Side wall for a cabinet behind a machine housing. The cabinet covers a gearmotor and air valves, moves with the carriage and gets spray on it.

Take the housing's back face, the cabinet's outer side and its mid-height as zero. The housing offers M4 threads 25 mm in from the side, at heights 0 and ±110 mm. At the rear, 218.5 mm behind the housing, two removable panels fasten with M4 screws 12 mm in from the side, at heights ±20 and ±160 mm. Fitters open them often and cannot reach behind for a nut. A floor and a roof close the ends, 355 mm apart inside.

The right-hand wall also carries a rating plate on two 2 mm rivets, 66 mm apart, centred 168 mm back and 146 mm up. Loads are light: its own weight, a hood and vibration. The two walls should be one part number. 400 a year.

One part number for both hands settles the hole pattern. Every fixing hole is symmetric about mid-height, so the right wall turned upside down is the left one. The rating plate breaks that symmetry, and the left wall simply keeps two unused 2.1 mm holes.

The wall is 1.5 mm DC01, laser-cut and bent twice. It is 355 mm high, so floor and roof lie on its ends and are welded there, before the cabinet is powder coated.

The front flange is 32 mm wide. Its holes lie 25 mm in, which leaves 7 mm from their centres to the edge and lets a driver pass beside the wall. The rear flange is 20 mm, with 5.4 mm holes for self-clinching M4 nuts, because a thread in 1.5 mm sheet would hold barely two turns. The two flanges also stiffen the wall against vibration.

CAD program (CadQuery, mm):

```python
"""Cabinet side. The right one; turned over it is the left one.

X counts from the housing's middle, so the outer side lies at 203; Y from the housing's front, so its back face lies at 160; Z from the wall's mid-height.
"""

import cadquery as cq

CLEAR = {3: 3.4, 4: 4.5, 5: 5.5, 6: 6.6, 8: 9, 10: 11}
SHEET, BEND_R = 1.5, 1.5


def grid(us, vs):
    return [(u, v) for u in us for v in vs]


HOUSING_HALF = 203
HOUSING_DEPTH = 160
CABINET_REAR, CABINET_BOTTOM, CABINET_TOP, CABINET_FLANGE, DOOR_FLANGE = 378.5, 217, 575, 32, 20
CABINET_MID = (CABINET_BOTTOM + CABINET_TOP) / 2
CABINET_SCREWS = grid((-178, 178), (CABINET_MID - 110, CABINET_MID, CABINET_MID + 110))
DOOR_SCREWS = grid((-191, 191), (CABINET_MID + 20, CABINET_MID + 160))
SILL_SCREWS = [(x, 2 * CABINET_MID - z) for x, z in DOOR_SCREWS]
RATING_PLATE_AT = (328, 542)
RIVETS = [(-33, 0), (33, 0)]
RIVET_D = 2


def moved(points, centre):
    return [(centre[0] + u, centre[1] + v) for u, v in points]


CLINCH_HOLE = 5.4  # self-clinching nut M4

half = CABINET_TOP - SHEET - CABINET_MID
bend = BEND_R + SHEET

side = (
    cq.Workplane("XY", origin=(0, 0, -half))
    .moveTo(HOUSING_HALF - CABINET_FLANGE, HOUSING_DEPTH)
    .lineTo(HOUSING_HALF - bend, HOUSING_DEPTH)
    .tangentArcPoint((HOUSING_HALF, HOUSING_DEPTH + bend), relative=False)
    .lineTo(HOUSING_HALF, CABINET_REAR - bend)
    .tangentArcPoint((HOUSING_HALF - bend, CABINET_REAR), relative=False)
    .lineTo(HOUSING_HALF - DOOR_FLANGE, CABINET_REAR)
    .lineTo(HOUSING_HALF - DOOR_FLANGE, CABINET_REAR - SHEET)
    .lineTo(HOUSING_HALF - bend, CABINET_REAR - SHEET)
    .tangentArcPoint((HOUSING_HALF - SHEET, CABINET_REAR - bend), relative=False)
    .lineTo(HOUSING_HALF - SHEET, HOUSING_DEPTH + bend)
    .tangentArcPoint((HOUSING_HALF - bend, HOUSING_DEPTH + SHEET), relative=False)
    .lineTo(HOUSING_HALF - CABINET_FLANGE, HOUSING_DEPTH + SHEET)
    .close()
    .extrude(2 * half)
)

cabinet_holes = (
    cq.Workplane("XZ", origin=(0, HOUSING_DEPTH, 0))
    .pushPoints([(x, z - CABINET_MID) for x, z in CABINET_SCREWS if x > 0])
    .circle(CLEAR[4] / 2)
    .extrude(-SHEET)
)
clinch_holes = (
    cq.Workplane("XZ", origin=(0, CABINET_REAR, 0))
    .pushPoints([(x, z - CABINET_MID) for x, z in DOOR_SCREWS + SILL_SCREWS if x > 0])
    .circle(CLINCH_HOLE / 2)
    .extrude(SHEET)
)
rivet_holes = (
    cq.Workplane("YZ", origin=(HOUSING_HALF, 0, 0))
    .pushPoints([(y, z - CABINET_MID) for y, z in moved(RIVETS, RATING_PLATE_AT)])
    .circle((RIVET_D + 0.1) / 2)
    .extrude(-SHEET)
)

result = side.cut(cabinet_holes).cut(clinch_holes).cut(rivet_holes)
```
